Cabinet doors of 25 kg hang on upright pins, and this lug holds one pin on the door frame. There are three to a door, but one may have to carry all the weight. The pin has a knurled 6 mm spigot, pressed in from above.

Measured from the pin's axis, the frame's face is 18.5 behind and its edge 13.5 outboard. The shut door's skin has its inner face 8 ahead and ends 5.5 outboard. The door turns 120° about the pin, and must not strike the lug even 3° further. Its cut-out reaches 10 inboard, and its folded edge begins again 11 below the lug's top. A shut door must not rise by the pin's 12 mm. Quantity: 5,400 a year, indoors.

The lug lives in the space that the door leaves, so its outline follows the door. A nose of 7.5 radius stays 0.5 behind the shut skin. Outboard, the neck is cut back to 3.7 from the axis, because the corner of the skin comes that far in at 123°. Inboard it widens to 9, 1 mm inside the cut-out. At the frame it spreads to 17 for the weld.

I choose 8 mm steel S235. That gives the spigot 8 mm of grip and leaves the shut door only 3 mm to rise. The neck is about 12 wide at its step, 13.5 from the pin: 250 N x 13.5 / 131 mm³ = 26 MPa.

The outline is laser cut. The pin's seat is drilled and reamed to 6, since a press fit needs a rounder hole than the laser leaves. The lug is welded on and coated with the frame. A plug keeps the paint out of the seat, since a coat would narrow it by about 0.1 mm, and the pin is pressed in afterwards.

The part in FreeCAD (millimetres):

```python
"""Frame lug. Its neck stays 3 degrees clear of the open door's face."""

from math import cos, radians, sin, sqrt
import FreeCAD as App
import Part
from FreeCAD import Vector

SKIN = 1.5
SKIN_R = 2.5
EDGE_R = SKIN_R + SKIN
DOOR_D = 24
SEAL_GAP = 4
JAMB_Y = DOOR_D + SEAL_GAP
DOOR_OPEN = 120
HINGE_IN = 9.5
LUG_T = 8
LUG_NECK = 9
SPIGOT_D = 6

swing = radians(DOOR_OPEN + 3)
stop = (HINGE_IN - EDGE_R) * cos(swing) + (HINGE_IN - SKIN) * sin(swing)
root, nose, heel = JAMB_Y - HINGE_IN, 7.5, 8
nose_end = Vector(stop, sqrt(nose**2 - stop**2), 0)
neck = Part.makePolygon([
    nose_end,
    Vector(stop, root - 5, 0),
    Vector(heel, root - 5, 0),
    Vector(heel, root, 0),
    Vector(-LUG_NECK, root, 0),
    Vector(-nose, 0, 0),
])
round_nose = Part.Arc(Vector(-nose, 0, 0), Vector(0, -nose, 0), nose_end).toShape()
profile = Part.Face(Part.Wire(neck.Edges + [round_nose]))
lug = profile.extrude(Vector(0, 0, -LUG_T))
lug = lug.cut(Part.makeCylinder(SPIGOT_D / 2, LUG_T + 2, Vector(0, 0, -LUG_T - 1)))

result = lug
Part.show(result)
```
